This plate is the backbone of a carriage that sweeps a plasma torch along a beam at 500 mm/s, on four grooved rollers. Positions are (sideways, up) in mm from its middle; "rear" faces the beam.

- Upper rollers: fixed, M6 screws from the rear at (±50, 43).
- Lower rollers: at (±50, -43) on eccentric bushes of 0.5 throw, with a 9 shank. Collar and 13 mm hexagon are 7 thick together, but the rollers' faces lie only 2.5 from the plate's rear face. A spanner comes from below.
- Torch adapter in front: M6 screws at (±72, 52) and (±72, -36).
- Roller covers behind: M4 at (±89.5, ±39.5) and (±89.5, ±52). Belt clamp behind: M4 at (±89.5, ±8).
- Load: 5 kg, 90 in front, stopped at 8 m/s².
- Length at most 210, to keep the stroke.
- 200 a year.

Everything on the carriage meets here, so the plate is milled from 6061 on both sides: 190 × 118 × 12 mm, anodised.

The upper rollers keep the carriage square, so their M6 threads are cut straight into the plate. The lower ones have 9 mm holes, offset by the eccentrics' 0.5 mm, in which the bushes turn to take up play.

Those bushes are 7 thick where only 2.5 is free. A recess 4.5 deep in the rear face makes up the difference. It is 132 wide and open at the lower edge, so a spanner gets in from below, and 7.5 mm of plate remain for the shank.

The load's weight tips the carriage with 5 × 9.81 × 0.09 = 4.4 N m. A stop twists it with 3.6 N m, or 36 N on rollers 100 apart. The adapter's threads use the full 12 mm. Covers and belt clamp are held through 4.5 mm holes from the front.

The part in CadQuery (millimetres):

```python
"""Carriage plate. The upper rollers are fixed and keep it square; the lower ones sit on eccentrics."""

import cadquery as cq

CLEAR = {3: 3.4, 4: 4.5, 5: 5.5, 6: 6.6, 8: 9}
ROD_D = 10
ROD_Z = 27.5
CAR_L = 190
CAR_H = 118
CAR_T = 12
WHEEL_R = 10.5
WHEEL_Y = 50
ECCENTRIC = 0.5
WHEEL_Z = ROD_Z + ROD_D / 2 + WHEEL_R
WHEELS = [(y, z) for z in (WHEEL_Z, -WHEEL_Z) for y in (-WHEEL_Y, WHEEL_Y)]
BUSH_RECESS = (4.5, 132, 27)  # deep, long and high: room for a spanner on the eccentrics
HOOD_SCREWS = [(y, z) for y in (-89.5, 89.5) for z in (39.5, 52)]
ANVIL_SCREWS = [(y, z) for y in (-89.5, 89.5) for z in (-8, 8)]
ADAPTER_SCREWS = [(y, z) for y in (-72, 72) for z in (-36, 52)]

deep, long, high = BUSH_RECESS
recess = (
    cq.Workplane("YZ", origin=(0, 0, -CAR_H / 2))
    .rect(long, 2 * high)
    .extrude(-deep)
    .edges("|X")
    .fillet(6)
)

plate = (
    cq.Workplane("YZ")
    .rect(CAR_L, CAR_H)
    .extrude(-CAR_T)
    .edges("|X")
    .fillet(2)
    .cut(recess)
    .pushPoints(WHEELS[:2] + ADAPTER_SCREWS)
    .hole(6)
    .pushPoints([(y + ECCENTRIC, z) for y, z in WHEELS[2:]])
    .hole(9)
    .pushPoints([(y, s * z) for y, z in HOOD_SCREWS for s in (-1, 1)] + ANVIL_SCREWS)
    .hole(CLEAR[4])
)

result = plate
```
